A stainer must know whether a glass slide is passing, without disturbing it. This feeler turns a small rotary switch. Distances are in mm, horizontally from the bottom of the hole in the switch spindle and down from its axis, which lies across the slides' travel.
- Spindle hole: 0.65 diameter, 5 deep.
- Slide: top 30.3 down, underside 31.3 down, weight 0.05 N, moving at 28 mm a minute.
- A channel under the slide runs from 21.5 to 28 out; its floor is at least 36.4 down.
- A conveyor screw of 34 diameter lies between, its axis 1 out and 25.5 down.
- Switch: 0.3 N·mm, sprung back, free to turn 30°.
- Wetted by methanol, stain and water.
- 3,000 a year.

The switch gives very little torque and the slide weighs almost nothing, so the feeler should be light: a single bent wire. Stainless 304 withstands the liquids. At 0.6 mm diameter the wire enters the spindle hole with 0.05 mm to spare for adhesive.

It runs 25 mm out, passing 8 mm above the conveyor screw, then turns down near the middle of the channel. The bend radius is 3 mm, five wire diameters, which forms easily.

The leg ends 34 mm below the axis. That is 2.7 mm under the slide's underside, so an edge cannot miss it, and 2.4 mm clear of the floor. To ride on top of the slide it swings to acos(30.3/34) = 27°, within the switch's 30°. There its tip is 15 mm to the side of the axis, so it presses down with 0.3/15 = 0.02 N, under half the slide's weight.

The model, in FreeCAD:

```python
"""Sensing finger."""

import FreeCAD as App
import Part
from FreeCAD import Vector

TRACK_X = 126
LAND = 134
SWITCH_Z = 170.5
SWITCH_FACE = 178
SPINDLE = (3, -5)
FINGER_D, FINGER_BEND, FINGER_X = 0.6, 3, TRACK_X + 27  # the leg hangs near the middle of the channel under the slide
FINGER_PATH = [Vector(0, 0, 0), Vector(FINGER_X - SWITCH_FACE, 0, 0), Vector(FINGER_X - SWITCH_FACE, 0, LAND - 2.5 - SWITCH_Z - SPINDLE[1])]
start, corner, end = FINGER_PATH
radius = FINGER_BEND
d = FINGER_D

# Round section where the bend begins
bend_start = corner + Vector(radius, 0, 0)
bend_end = corner - Vector(0, 0, radius)
bend_centre = corner + Vector(radius, 0, -radius)
bend_axis = Vector(0, -1, 0)
section = Part.Face(Part.Wire(Part.makeCircle(d / 2, bend_start, Vector(1, 0, 0))))

# Straight arm, bend and hanging tip
arm = section.extrude(start - bend_start)
bend = section.revolve(bend_centre, bend_axis, 90)
tip = section.rotated(bend_centre, bend_axis, 90).extrude(end - bend_end)

result = arm.multiFuse([bend, tip]).removeSplitter()
Part.show(result)
```
